Background: the carriage of a hand tile cutter slides on two parallel rails. When the wheel scores the tile, the reaction lifts the carriage and bends the rails upward.

Requirements for one rail, measured from its middle:
- Ends sit in blind sockets, 16.1 mm bore and 8.5 mm deep, with their floors at ±253 mm. It must drop in without forcing.
- The carriage rides on it with two collars of 16.15 mm bore, 52 mm between centres, over nearly the whole free length.
- Worst load: 300 N upward at mid-span, shared by the two collars, with no lasting bend.
- Wet tile grit; the surface must stay smooth and free of rust.
- The whole cutter should weigh 2 kg, so every 100 g counts.
- 80,000 a year.

The sockets and collars call for a 16 mm outside diameter; the wall is what remains to choose.

Tube with a 1 mm wall has a section modulus of 166 mm³. The free span is 489 mm, so each collar's 150 N acts 218.5 mm from a socket face: 32,800 N mm, or 197 MPa. Cold-drawn E235+C yields at about 390 MPa. The tube weighs 187 g, where a solid bar of the same diameter would weigh about 800 g.

It is cold-drawn precision tube, sawn square and chromed, which gives the collars a smooth, hard surface that resists rust. No machining is needed along its length.

The length is 505.5 mm against 506 mm between socket floors. The 0.5 mm of end play lets both supports seat on the deck without the rail pushing them apart.

CAD program (OpenSCAD, mm):

```openscad
// Rail.

$fn = 96;

rail_d = 16;
rail_wall = 1;
rail_end_play = 0.5;
socket_l = 11;
socket_depth = 8.5;
support_x = 255.5;
rail_l = 2 * (support_x - socket_l + socket_depth) - rail_end_play;

rotate([0, 90, 0])
    linear_extrude(height = rail_l, center = true)
        difference() {
            circle(d = rail_d);
            circle(d = rail_d - 2 * rail_wall);
        }
```
